A floor-cleaning robot rests its nose on one small swivelling wheel; 100,000 are needed a year. The wheel turns on a fixed, zinc-plated steel pin, 3 mm in diameter, whose axis is 10 mm above the floor and 5 mm behind the swivel axis. Measured from the wheel's mid-plane, the fork's cheeks stand 6.27 mm to either side at the pin. The fork leaves a radius of 10.6 mm free about the pin. In normal running the wheel carries about 2 N at 0.3 m/s, but it takes the robot's full 31 N when someone sets it down nose first. It works among dust, hair and mop water, gets no grease, and must swivel easily when the robot turns on the spot.

The pin's height sets the radius at 10 mm; the section is mine to choose. Acetal runs dry on steel and takes up little water. The hub is 12 mm long with a 3.2 mm bore, so the full 31 N gives 31 / (3 × 12) = 0.9 MPa on the pin. That leaves 0.27 mm to each cheek. The hub's ends stand 0.4 mm proud of the rim, so only their small faces can rub on the fork.

The tread is crowned, 1.5 mm lower in radius at its edges. It touches the floor near the middle and scrubs little as it swivels.

A solid wheel would be 8.4 mm thick from bore to tread and would sink in moulding. I recess both sides down to a 2 mm web, which leaves a rim no thicker than 3.4 mm. The mould parts at the crown's largest diameter, and the tapered recesses draw straight out, without slides.

CAD program (FreeCAD, mm):

```python
"""Caster wheel, lying on its side: the pin's axis is Z, and the wheel's mid-plane is z = 0."""

import FreeCAD as App
import Part
from FreeCAD import Vector

CASTER_R = 10.0
CASTER_W = 12.0

half = CASTER_W / 2
tread = Part.Arc(
    Vector(CASTER_R - 1.5, 0, -half + 0.4),
    Vector(CASTER_R, 0, 0),
    Vector(CASTER_R - 1.5, 0, half - 0.4),
).toShape()
side = [(6.8, half - 0.4), (6.6, 1), (3.6, 1), (3.4, half), (1.6, half)]
points = [(CASTER_R - 1.5, half - 0.4), *side, *[(r, -z) for r, z in side[::-1]], (CASTER_R - 1.5, -half + 0.4)]
outline = Part.makePolygon([Vector(r, 0, z) for r, z in points])
section = Part.Face(Part.Wire([tread] + outline.Edges))

result = section.revolve(Vector(0, 0, 0), Vector(0, 0, 1), 360)
Part.show(result)
```
